Please design the long side member of a castor trolley for a workshop machine. The frame is a rectangle, 722 mm long and 612 mm wide over its outer faces, and two end members meet yours at right angles. A sheet-metal cabinet, 710 × 600 mm, is lowered into the frame, rests on it and must not slide off. Two M10 bolts come down through the cabinet floor on each side, 160 mm from each end of the frame and 23 mm in from its outer face. Their weld nuts sit underneath, with 12.3 mm spigots. Castor pads are welded under the corners; the castor axes are 50 mm from the ends. Machine and stock put 2.7 kN on each side, spread along it. Workshop floor, some coolant. 300 a year.

The member has to carry the cabinet's edge and also keep it in place. Angle iron does both: the flat leg is the seat and the upright leg is the fence. I take 35 × 35 × 5 mm in S235, which welds readily to pads and nuts. With the upright leg outside, its inner face stands 1 mm off the cabinet.

Rolled angle of this size has a radius of about 5 mm in its root. At 1 mm from the upright leg that radius would stand 2 mm above the seat, and the cabinet's lower edge would ride on it and not rest on the flat leg. So the root is milled out along its whole length before the bar is mitred, to a radius of 0.5 mm at most, which ends short of the cabinet's edge. The cabinet rests on the end members too, so I ask their designer for the same milling.

If the cabinet only held the rail straight sideways, 2.7 kN spread over the 622 mm between castor axes would bend the rail with 210 N m. The section modulus is about 1,490 mm³, so the stress is about 140 MPa, below the 235 MPa yield.

The bar is sawn to 722 mm with a 45° mitre at each end, so that both legs run on round the corner. Two 12.5 mm holes, 160 mm from the ends and 23 mm from the heel, take the nuts' spigots and centre them for welding.

The part in OpenSCAD (millimetres):

```openscad
// Trolley side.

$fn = 96;

RAIL = 35;
RAIL_T = 5;
ROOT_R = 0.5;  // at most: milled out along the bar, for the rolled 5 would lift the cabinet's edge
RAIL_PLAY = 1;
FRONT = -390;
BACK = 320;
FRAME_X = [FRONT - RAIL_PLAY - RAIL_T, BACK + RAIL_PLAY + RAIL_T];
ANCHOR_IN = 23;  // the cabinet's floor bolts, from the frame's corner
ANCHOR_ALONG = 160;
NUT_HOLE = 12.5;  // M10 weld nut, DIN 929
eps = 0.01;

// Angle iron along x, mitred, with its heel on the x axis.
module trolley_rail(length, holes = []) {
    difference() {
        intersection() {
            rotate([90, 0, 90])
                linear_extrude(length)
                    polygon(concat(
                        [[0, 0], [RAIL, 0], [RAIL, RAIL_T]],
                        [for (a = [270 : -15 : 180]) [RAIL_T + ROOT_R * (1 + cos(a)), RAIL_T + ROOT_R * (1 + sin(a))]],
                        [[RAIL_T, RAIL], [0, RAIL]]
                    ));
            translate([0, 0, -eps])
                linear_extrude(RAIL + 2 * eps)
                    polygon([
                        [-eps, -eps],
                        [length + eps, -eps],
                        [length - RAIL - eps, RAIL + eps],
                        [RAIL + eps, RAIL + eps]
                    ]);
        }
        for (x = holes)
            translate([x, ANCHOR_IN, -eps])
                cylinder(d = NUT_HOLE, h = RAIL_T + 2 * eps);
    }
}

length = FRAME_X[1] - FRAME_X[0];

trolley_rail(length, [ANCHOR_ALONG, length - ANCHOR_ALONG]);
```
